Top half of a child's two-handed controller. Datum: midway between the sticks, on the seam; y away from the player, z up.

- Seam outline, half: (0, 32), (25, 38), (50, 29), (63, −30), (47, −60), (32, −46), (0, −28), flowing.
- Sticks at x ±33.5: balls of 14.5 mm radius centred on the seam, tilting 15°. Pivots 3.2 mm thick reach 18 mm out, along x on the left stick and y on the right. Caps 20 mm across, undersides at z 17.3.
- Buttons 13 mm at y 2 and 7.6 mm at y −17.5. Flange tops at z 8; ears at ±x, 2.6 wide, 2.8 out; travel 1.2.
- Lamp 3 mm, y 22.3.
- Circuit board: top at z −1.7, holes at (±20, −15), (±44, 14.8).
- Back shell: 4.6 mm sockets at (±43, 24.5), (±48, −38), z −3.5.
- Screws for board and back shell: thread-forming, 2.2 × 8 mm, from below.

It must survive an 850 mm fall at 120 g, and sweaty hands. 100,000 a year.

ABS gives a tough, glossy shell, 1.5 mm thick, from a two-plate mould that opens along z. Everything inside therefore hangs straight down from the face, which is flat at z 11.

Each stick pivot sits in a fork that is open below. The circuit board closes it, with 0.1 mm under the pivot, so no separate caps or screws are needed. The shell clears the ball by 0.26 mm, at the lower edge of the stick's hole. A raised ring edges each stick's hole. It is 2.2 mm high, which leaves just over 1 mm below the cap at full tilt.

Each button has a bore 0.3 mm over its size, a guide that its flange stops under, and pairs of ribs 3 mm apart that keep its ears from turning. The ribs are long enough to hold the ears through the whole 1.2 mm stroke.

Eight 4.4 mm bosses take thread-forming screws: four end at the board, four enter the back shell's sockets. Small pimples, 0.3 mm high, give grip where the hands lie.

The part in FreeCAD (millimetres):

```python
"""Controller front shell."""

import math
import FreeCAD as App
import Part
from FreeCAD import Vector

WALL, RIB, DRAFT, POST_DRAFT = 1.5, 1.2, 1, 0.6
PLAY = 0.2
PILOT = 1.75
PILOT_DEPTH = 7.5
PILOT_MOST = 10.5
BOSS = 4.4
EYE_D = 3
PAD = [  # half of it: x, y at the seam, and x, y where the face turns flat
    (0, 32, 0, 27), (15, 33, 15, 28), (25.3, 37.8, 26, 32), (38.4, 35.8, 36.8, 30), (50, 28.7, 45.5, 24), (58, 12, 51.5, 10), (62.3, -9.7, 54, -9.7),
    (62.8, -30.5, 54, -29), (60.8, -48, 53, -43), (55, -58, 50.5, -49.5), (47.5, -60.5, 47, -51), (39.4, -56.6, 42.8, -48.5), (32.2, -46, 37, -40),
    (26, -34, 30, -29), (18.4, -29.5, 20.5, -24.3), (0, -28, 0, -23.3)]
PAD_FACE = 11
STICK_X = 33.5
STICK_BALL = 14.5
STICK_RING = (11.3, 13, 18.2, 2.2)
TRUNNION_D = 3.2
TRUNNION_END = 18
BUTTONS = {"Light button": (2, 13, 14), "Power button": (-17.5, 7.6, 13)}  # y, diameter, height
BUTTON_TRAVEL, LAMP_Y, BEZEL_SHARE, BEZEL_H = 1.2, 22.3, 0.24, 0.9  # a bezel's width is that share of its button's
BUTTON_EAR = (2.8, 2.6)  # how far it stands out, and its width
GRAIN, GRAIN_PITCH, GRAIN_D, GRAIN_H = [(52, 14), (50.5, -6), (43.5, -22), (44.5, -40), (50, -53), (55, -52), (59.5, -34), (59, -10)], 2.8, 1.3, 0.3  # the pimpled patch on each grip
TRANSMITTER_TOP = -1.7
TRANSMITTER_SCREWS = [(20, -15), (44, 14.8)]
PAD_SCREWS, PAD_SEAT = [(43, 24.5), (48, -38)], -3.5


def both(points):
    """Each place and its mirror image in x."""
    return [(side * x, *rest) for x, *rest in points for side in ((1, -1) if x else (1,))]


def lean(height, draft=DRAFT):
    return abs(height) * math.tan(math.radians(draft))


def polygon(points):
    """A closed wire through the points."""
    return Part.makePolygon(points + points[:1])


def block(x0, x1, y0, y1, z0, z1, draft=DRAFT):
    """A box that has its sizes at z0 and narrows towards z1."""
    left, right = min(x0, x1), max(x0, x1)
    rims = [polygon([Vector(left + d, y0 + d, z), Vector(right - d, y0 + d, z), Vector(right - d, y1 - d, z), Vector(left + d, y1 - d, z)])
            for z, d in ((z0, 0), (z1, lean(z1 - z0, draft)))]
    return Part.makeLoft(rims, True, True)


def post(x, y, d, tip, root, draft=DRAFT):
    """An upright round post that is d across at its tip and widens towards its root."""
    start, way = Vector(x, y, tip), Vector(0, 0, root - tip)
    if not draft:
        return Part.makeCylinder(d / 2, abs(root - tip), start, way)
    return Part.makeCone(d / 2, d / 2 + lean(root - tip, draft), abs(root - tip), start, way)


def rod(d, start, end):
    way = end - start
    return Part.makeCylinder(d / 2, way.Length, start, way)


def outline(half, z, inset=0.0):
    """The closed, symmetric curve through half of its points, which run from one end of the y axis to the other."""
    points = [Vector(x, y, z) for x, y in half] + [Vector(-x, y, z) for x, y in half[-2:0:-1]]
    turn = 1 if half[0][1] < half[-1][1] else -1
    ways = [(after - before).normalize() for before, after in zip(points[-1:] + points, points[1:] + points[:1])]
    points = [p + Vector(-way.y, way.x, 0) * (turn * inset) for p, way in zip(points, ways)]
    curve = Part.BSplineCurve()
    curve.interpolate(Points=points, PeriodicFlag=True, Parameters=[float(i) for i in range(len(points) + 1)])
    return Part.Wire([curve.toShape()])


def between(rows, share):
    return [(x0 + (x1 - x0) * share, y0 + (y1 - y0) * share) for x0, y0, x1, y1 in rows]


def pad_half(depth, wall=0.0):
    """One half of the controller as a solid, from its seam to the flat at that depth; with a wall, the room inside, which runs past the seam."""
    way, rims = math.copysign(1, depth), []
    for share, high, slope in ((0, 0, 0), (0.07, 0.34, 12), (0.24, 0.64, 30), (0.55, 0.87, 55), (1, 1, 80)):
        z = depth * high - way * wall * (math.sin(math.radians(slope)) if 0 < high < 1 else 1 if high else 0.4)
        rims.append(outline(between(PAD, share), z, wall * math.cos(math.radians(slope))))
    return Part.makeLoft(rims, True, False, False, 8)


def upright(x, y, points):
    """Points in a plane through the upright axis at x, y, each given by its radius and its height."""
    return [Vector(x + r, y, z) for r, z in points]


def pilot(x, y, tip, way, depth=PILOT_DEPTH):
    """A cored hole for a screw, which has its size half way down the thread."""
    depth = min(depth, PILOT_MOST)
    return post(x, y, PILOT - 2 * lean(depth - PILOT_DEPTH / 2, POST_DRAFT), tip + way * depth, tip, POST_DRAFT)


STICKS = [(-STICK_X, 0), (STICK_X, 90)]  # x, and the turn of the trunnions from the x axis


def grain():
    """The pimples on both grips, in staggered rows."""
    patch, skin = Part.Face(polygon([Vector(x, y, 0) for x, y in GRAIN])), pad_half(PAD_FACE)
    places = [(GRAIN_PITCH * (i + j % 2 / 2), GRAIN_PITCH * 0.866 * j) for i in range(14, 23) for j in range(-23, 7)]
    tops = []
    for x, y in places:
        if patch.isInside(Vector(x, y, 0), 1e-6, True):
            inside = skin.common(Part.makeLine(Vector(x, y, -1), Vector(x, y, 20)))
            tops.append((x, y, max(v.Z for v in inside.Vertexes)))
    return [post(x, y, GRAIN_D - 0.4, z + GRAIN_H, z - 0.9, 12) for x, y, z in both(tops)]


hole, crest, foot, high = STICK_RING
under = PAD_FACE - WALL
shell = pad_half(PAD_FACE).multiFuse(grain()).removeSplitter()
shell = shell.cut(pad_half(PAD_FACE, WALL))
for x, turn in STICKS:
    curve = Part.BSplineCurve()
    curve.interpolate(upright(x, 0, [(foot, PAD_FACE), (foot - 2.2, PAD_FACE + 0.2 * high), (crest + 1.2, PAD_FACE + 0.72 * high), (crest - 0.6, PAD_FACE + high), (hole - 0.6, PAD_FACE + 0.4 * high)]))
    rest = Part.makePolygon(upright(x, 0, [(hole - 0.6, PAD_FACE + 0.4 * high), (hole - 0.6, PAD_FACE - 0.5), (foot, PAD_FACE - 0.5), (foot, PAD_FACE)]))
    ring = Part.Face(Part.Wire([curve.toShape(), *rest.Edges])).revolve(Vector(x, 0, 0), Vector(0, 0, 1), 360)
    shell = shell.fuse(ring).removeSplitter()
    # forks for the trunnions, which the board closes
    for way in (0, 180):
        at = App.Placement(Vector(x, 0, 0), App.Rotation(Vector(0, 0, 1), turn + way)).toMatrix()
        fork = block(STICK_BALL + 0.4, TRUNNION_END - 0.8, -3.1, 3.1, TRANSMITTER_TOP, under + 0.5, -0.6)
        shell = shell.fuse(fork.transformed(at)).removeSplitter()
        bearing = rod(TRUNNION_D + PLAY, Vector(TRUNNION_END, 0, 0), Vector(STICK_BALL, 0, 0))
        slot = block(STICK_BALL, TRUNNION_END, -(TRUNNION_D + PLAY) / 2, (TRUNNION_D + PLAY) / 2, 0, -3, 0)
        shell = shell.cut([bearing.transformed(at), slot.transformed(at)])
    shell = shell.cut(Part.makeCylinder(hole, 20, Vector(x, 0, 0)))
for y, d, _ in BUTTONS.values():  # a bezel that blends into the face, a guide under it, and two pairs of ribs that key the button's ears
    r, wide, (ear, ear_w) = d / 2, BEZEL_SHARE * d, BUTTON_EAR
    arc = Part.Arc(*upright(0, y, [(r + wide, PAD_FACE), (r + 0.3 + wide / 2, PAD_FACE + 0.32 * BEZEL_H), (r + 0.6, PAD_FACE + BEZEL_H)]))
    rest = Part.makePolygon(upright(0, y, [(r + 0.6, PAD_FACE + BEZEL_H), (0, PAD_FACE + BEZEL_H), (0, PAD_FACE - 0.5), (r + wide, PAD_FACE - 0.5), (r + wide, PAD_FACE)]))
    bezel = Part.Face(Part.Wire([arc.toShape(), *rest.Edges])).revolve(Vector(0, y, 0), Vector(0, 0, 1), 360)
    shell = shell.fuse(bezel).removeSplitter()
    gap = ear_w / 2 + PLAY
    shell = shell.multiFuse([post(0, y, d + 2.7, under - 1.5, under + 0.3), block(-r - ear - PLAY, r + ear + PLAY, y - gap - RIB, y + gap + RIB, under - 1.5, under + 0.3, 0)]).removeSplitter()
    ribs = [block(side * (r + 1.4), side * (r + ear + PLAY), y + near, y + near + RIB, under - 1.5, under - 2.9 - BUTTON_TRAVEL, 0) for side in (1, -1) for near in (gap, -gap - RIB)]
    shell = shell.multiFuse(ribs).removeSplitter()
    shell = shell.cut(post(0, y, d + 0.3, 0, 20, 0))
shell = shell.cut(post(0, LAMP_Y, EYE_D + PLAY, 0, 20, 0))
bosses = both([(*at, TRANSMITTER_TOP) for at in TRANSMITTER_SCREWS] + [(*at, PAD_SEAT) for at in PAD_SCREWS])
shell = shell.multiFuse([post(x, y, BOSS, tip, under + 0.4, 0.6) for x, y, tip in bosses]).removeSplitter()
shell = shell.cut([pilot(x, y, tip, 1, under - tip - 0.3) for x, y, tip in bosses])

result = shell.removeSplitter()
Part.show(result)
```
